- Front half of the body of a friendly, metre-high greenhouse robot. It is a cover and carries no structure. The back of the body is to mirror the front.
- Datum: the body's vertical axis, and the top of the deck rim that the shell stands on.
- Deck: 382 wide and 355 deep; the skin ends 2.5 inside its edge, round a 3.2 high upstand.
- Rear half: meets it on the vertical plane through the axis.
- Fixing: a rail is bonded inside each side, across the seam, at heights 80 to 411. The rear half and the tray that carries the router are screwed to the rails.
- Head: its collar hangs outside the neck from 399 up, with a bore of 164 × 152. Leave 3 all round for foam. The neck ends at 411.
- Arms: one each side, held by two M4 screws from inside at heights 302 and 344, 14 degrees forward of straight sideways.
- Inside: a router 158 wide over its ears reaches 67 forward, at heights 92 to 188.
- Dew, drips, 40 °C. 20 a year, with little money for tooling.

The back mirrors the front, so a single vacuum-forming tool can make both halves. That suits 20 robots a year, where a mould would not pay. The material is ABS with a 3 mm wall, trimmed, drilled and painted.

The belly swells to 364 mm wide about 108 mm above the deck, which clears the router, and narrows to a neck of 158 × 146 mm. That leaves the 3 mm under the collar. Two rounded feet blend into the belly and fill the deck's front corners. Each foot runs back to the seam and widens toward it at 3 degrees, so the shell can leave its tool forward; a foot closed behind would lock it on.

The seam and the foot are each trimmed 0.15 mm short, so the halves meet without forcing. The only holes are four of 4.5 mm for the arm screws, drilled in a jig square to the skin.

CAD program (CadQuery, mm):

```python
"""Front torso shell. It faces -y. Here z = 0 is the ground; the brief's datum, the top of the deck rim, is at z = DECK_TOP, 241.55."""

import math
import cadquery as cq

PLATE = 4.76
RING_T = 9.53
CLEAR = {2.5: 2.9, 3: 3.4, 4: 4.5, 5: 5.5, 6: 6.6}


def polar(r, angle):
    return r * math.cos(math.radians(angle)), r * math.sin(math.radians(angle))


WHEEL_R = 63.5
BLOCK = 56
FLOOR_TOP = WHEEL_R - BLOCK / 2
SPACER_L = 96
RING_Z = FLOOR_TOP + SPACER_L
RING_TOP = RING_Z + RING_T
GASKET_GAP = 1
TOP_Z = RING_TOP + GASKET_GAP
DRUM_TOP = TOP_Z + PLATE
POST_H = 71
DECK_PLATE_Z = DRUM_TOP + POST_H
DECK_Z = DECK_PLATE_Z + PLATE
RIM_H = 19
DECK_TOP = DECK_Z + RIM_H
WALL = 3
NECK_TOP = 653
NECK = (79, 73, 2.1)
TRIM = 0.15
BELLY = [(230, 168, 123, 2.5), (246, 168, 123, 2.5), (266, 168, 123, 2.25), (286, 173, 130, 2.15), (314, 179, 140, 2.15), (350, 182, 146, 2.15),
         (394, 177, 145, 2.1), (442, 160, 137, 2.1), (490, 135, 122, 2.1), (540, 110, 103, 2.1), (578, 93, 88, 2.1), (604, 83, 78, 2.1),
         (624, *NECK), (632, *NECK), (670, *NECK)]
FOOT_AT, FOOT_R, FOOT_BLEND, FOOT_DRAFT = (126, 106), (57, 69, 61), 20, 3
TORSO_LEVELS = [*(DECK_TOP + h for h in (0, 4, 9, 14, 19, 24, 29, 34, 39, 43, 47, 51, 54, 57, 60, 63, 66, 69, 73, 78, 85, 94, 106, 122, 144, 170,
                                         198, 226, 254, 282, 310, 335, 356, 373, 387, 400)), NECK_TOP]
ARM_SCREWS = [(-14, 586), (-14, 544)]


def along(rows, s):
    """The row at s, on a smooth curve through the given rows."""
    k = min(max(sum(r[0] <= s for r in rows) - 1, 0), len(rows) - 2)
    a, b, before, after = rows[k], rows[k + 1], rows[max(k - 1, 0)], rows[min(k + 2, len(rows) - 1)]
    h = b[0] - a[0]
    t = (s - a[0]) / h
    slopes = [((b[i] - before[i]) / (b[0] - before[0]), (after[i] - a[i]) / (after[0] - a[0])) for i in range(len(a))]
    return [a[i] + t * t * (3 - 2 * t) * (b[i] - a[i]) + t * (1 - t) * h * ((1 - t) * p - t * q) for i, (p, q) in enumerate(slopes)][1:]


def beyond_torso(x, y, z):
    """About how far a point lies outside the belly and the feet, which are blended into it.
    Each foot runs back to the seam, so that the shell leaves its tool"""
    a, b, n = along(BELLY, z)
    belly = ((abs(x / a) ** n + abs(y / b) ** n) ** (1 / n) - 1) * b
    foot = (math.hypot((abs(x) - FOOT_AT[0]) / FOOT_R[0], max(abs(y) - FOOT_AT[1], 0) / FOOT_R[1], (z - DECK_TOP) / FOOT_R[2]) - 1) * FOOT_R[0]
    foot -= max(FOOT_AT[1] - abs(y), 0) * math.tan(math.radians(FOOT_DRAFT))
    return min(belly, foot) - max(1 - abs(belly - foot) / FOOT_BLEND, 0) ** 3 * FOOT_BLEND / 6


def torso_point(start, way):
    """Where a line from a point inside leaves the torso."""
    near, far = 0, 260
    while far - near > 0.001:
        r = (near + far) / 2
        near, far = (r, far) if beyond_torso(*(s + r * w for s, w in zip(start, way))) < 0 else (near, r)
    return cq.Vector(*start) + cq.Vector(*way) * r


def torso_normal(p):
    steps = (cq.Vector(0.1, 0, 0), cq.Vector(0, 0.1, 0), cq.Vector(0, 0, 0.1))
    return cq.Vector(*(beyond_torso(*(p + d).toTuple()) - beyond_torso(*(p - d).toTuple()) for d in steps)).normalized()


def torso_seat(start, way):
    """The plane of a screw's seat on the skin; the normal points out of the work."""
    p = torso_point(start, way)
    return cq.Plane(origin=p.toTuple(), normal=torso_normal(p).toTuple())


def torso_quarter(z, count=52):
    points = [torso_point((0, 0, z), (*polar(1, -a / 2), 0)) for a in range(181)]
    curve = cq.Edge.makeSpline(points, tangents=[cq.Vector(0, -1, 0), cq.Vector(-1, 0, 0)])
    return [(p, torso_normal(p)) for p in curve.positions([k / count for k in range(count + 1)])]


def torso_curve(quarter, z, inset):
    """The front half of the torso's outline at that height, so far under its skin."""
    left = [p - normal * inset for p, normal in quarter]
    if z in (DECK_TOP, NECK_TOP):
        left = [cq.Vector(p.x, p.y, z) for p in left]
    points = left + [cq.Vector(-p.x, p.y, p.z) for p in left[-2::-1]]
    step = (points[1] - points[0]).Length
    return cq.Edge.makeSpline(points, tangents=[cq.Vector(0, -step, 0), cq.Vector(0, step, 0)],
                              parameters=list(range(len(points))), scale=False)


def torso_section(z):
    """The closed outline of the wall at that height."""
    quarter = torso_quarter(z)
    a, b = torso_curve(quarter, z, 0), torso_curve(quarter, z, WALL)
    return cq.Wire.assembleEdges([a, cq.Edge.makeLine(a.endPoint(), b.endPoint()),
                                  b, cq.Edge.makeLine(b.startPoint(), a.startPoint())])


def torso_skin():
    return cq.Solid.makeLoft([torso_section(z) for z in TORSO_LEVELS[::-1]])


def arm_seats(side):
    return [torso_seat((0, 0, z), (side * polar(1, a)[0], polar(1, a)[1], 0)) for a, z in ARM_SCREWS]


FRONT_SHELL_HOLES = arm_seats(1) + arm_seats(-1)

# the room in front of the seam and above the deck rim
room = cq.Workplane("XY", origin=(0, -TRIM - 300, DECK_TOP + TRIM)).box(500, 300, 500, centered=(True, False, False))

part = cq.Workplane(obj=torso_skin()).intersect(room)
for place in FRONT_SHELL_HOLES:
    part = part.cut(cq.Workplane(place).workplane(offset=2).circle(CLEAR[4] / 2).extrude(-(WALL + 4)))

result = part
```
